Two lifting eyes screw into the lid of our outdoor breaker, and each needs a thread under the roof. The roof is 3 mm sheet of 304 with a 16 mm hole at each eye. Your part is welded against its underside, centred on that hole.

From outside comes an M8 eye, whose collar rests on the roof and whose shank reaches 13 mm below the collar. An O-ring of 3.55 mm cord, 15.1 mm across, lies in the hole and has to be pressed between the collar and your part.

The breaker weighs up to 160 kg. If the sling hangs badly, one eye carries all of it: 160 × 9.81 = 1,570 N. A bearing block below leaves a space 14 mm deep from the roof's underside, over a diameter of 24 mm. Rain runs over the roof. Quantity: 3,000 a year.

A plain round boss is drawn for this: 22 mm across, 13 mm long, tapped M10 right through.

Its thread is a size larger than the brief's eye. DIN 580 rates an M8 eye at 140 kg straight up, 20 kg short of what one eye may have to carry; M10 is rated at 230 kg. The lid's designer is asked to change the eye to M10, the roof's hole to 18 mm and the O-ring to 10 mm bore with the same cord. All three must be changed before the boss is made: an M10 thread is 8.4 mm wide inside, and an M8 eye finds no hold in it. The M10 eye's shank of 17 mm then ends 14 mm below the roof's underside, as deep as the space. It still clears the bearing block by 1 mm: the roof slopes by 8° over the block's level top, and the depth of 14 mm is that at the edge of the 24 mm. At the shank's edge, 7 mm further in, there is 7 × tan 8° = 1 mm more.

It is wider than the 18 mm hole, so a lifted load presses it up against the sheet and does not hang on the weld alone. Inside its chamfer a ring from 18 to 20 mm bears on the roof. It is only 1 mm wide, and bears 1,570 N / 60 mm² = 26 MPa; 304 yields at about 210 MPa.

The eye's shank loses 3 mm in the roof, and the other 14 mm fill all 13 mm of the boss. Counting half the thread's cylinder, shear is 1,570 / (0.5 × π × 10 × 13) = 7.7 MPa. The length of 13 mm also stays 1 mm inside the space over the bearing block.

The flat end closes the hole from below as the O-ring's seat. The cord is squeezed from 3.55 to 3 mm and keeps rain out of the open thread. A 1 mm chamfer at that end makes room for the weld.

Material is 304, to match the roof. Being round with one thread, it is turned from bar.

The part in FreeCAD (millimetres):

```python
"""Eye boss. Its lower end is at z = 0; the chamfered end, at z = 13, lies against the roof's underside."""

import FreeCAD as App
import Part
from FreeCAD import Vector

EYE_BOSS_L = 13


def tapped_boss(d, length, thread):
    part = Part.makeCylinder(d / 2, length)
    top = [e for e in part.Edges if abs(e.CenterOfMass.z - length) < 1e-6]
    part = part.makeChamfer(1, top)
    return part.cut(Part.makeCylinder(thread / 2, length))


def make_eye_boss():
    return tapped_boss(22, EYE_BOSS_L, 10)  # M10, since one eye may have to carry the whole breaker


result = make_eye_boss()
Part.show(result)
```
